Inside a robot's tower, four aluminium tubes of 25.4 mm lean inward at 18° and carry a camera head of about 12 kg. One level plate, 120 a year, ties them together part way up and holds two radio units. At its mid-plane the tubes' centres lie at (±123, ±86.5) mm from its own centre. The units, 80 x 120 mm and up to 0.4 kg each, sit side by side at x = ±52 with M4 screws at y = ±67, and give off heat downward as well. Three 4 mm cables climb to the head through the middle, and the space is dry but reaches 60 °C.

The plate's main job is to keep four leaning tubes from spreading or swaying, and the radios weigh little. It is laser-cut from 4.76 mm 6061-T6, which welds to the tubes and is thick enough to tap for M4, so the units need no nuts.

Its outline is a rectangle of 246 x 173 mm whose corners are the tubes' centres. A round notch of 28.8 mm in each corner receives the tube, whose level section is 26.7 mm long because of the lean. The lean also shifts the tube by 1.5 mm from the plate's underside to its top, where the tube reaches 14.1 mm inward from the notch's centre. A notch of 27.8 mm, with room for the level section alone, would reach only 13.9 mm, and its upper edge would foul each tube by 0.2 mm. The notch of 28.8 mm leaves 0.3 mm there. The weld runs inside the notch, and nothing sticks out past the tubes.

Under each unit a window of 56 x 100 mm lets air reach the case, and saves about 70 g. Between the windows a slot of 80 x 18 mm passes the cables, with 15 mm of plate left on each side of it.

The part in CadQuery (millimetres):

```python
"""Shelf."""

import cadquery as cq

FLOOR_TOP = 660
HEAD_PLATE_Z = 1139
HEAD_PLATE_T = 9.53
MAST_FOOT = (178, 116)
MAST_HEAD = (44, 44)
MAST_W = 25.4
MAST_TOP = HEAD_PLATE_Z - HEAD_PLATE_T
SHELF_Z, SHELF_T = 850, 4.76
ROUTER_AT, RECEIVER_AT, RADIO_SIZE, RADIO_SCREWS = (52, 0), (-52, 0), (80, 120, 34), [(0, -67), (0, 67)]


def about(centre, points):
    return [(centre[0] + x, centre[1] + y) for x, y in points]


CORNERS = [(1, 1), (1, -1), (-1, 1), (-1, -1)]
MAST_RISE = MAST_TOP - FLOOR_TOP
SHELF_SCREWS = about(ROUTER_AT, RADIO_SCREWS) + about(RECEIVER_AT, RADIO_SCREWS)

share = (SHELF_Z + SHELF_T / 2 - FLOOR_TOP) / MAST_RISE
x, y = [foot + share * (head - foot) for foot, head in zip(MAST_FOOT, MAST_HEAD)]

windows = (
    cq.Workplane("XY")
    .pushPoints([ROUTER_AT, RECEIVER_AT])
    .rect(RADIO_SIZE[0] - 24, RADIO_SIZE[1] - 20)
    .extrude(SHELF_T)
    .edges("|Z")
    .fillet(10)
)

shelf = (
    cq.Workplane("XY")
    .box(2 * x, 2 * y, SHELF_T, centered=(True, True, False))
    .faces(">Z")
    .workplane()
    .pushPoints([(sx * x, sy * y) for sx, sy in CORNERS])
    .hole(MAST_W + 3.4)  # the leaning tubes shift by 1.5 through the plate
    .pushPoints(SHELF_SCREWS)
    .hole(4)
    .faces(">Z")
    .workplane()
    .slot2D(80, 18, 90)
    .cutThruAll()
    .cut(windows)
)

result = shelf
```
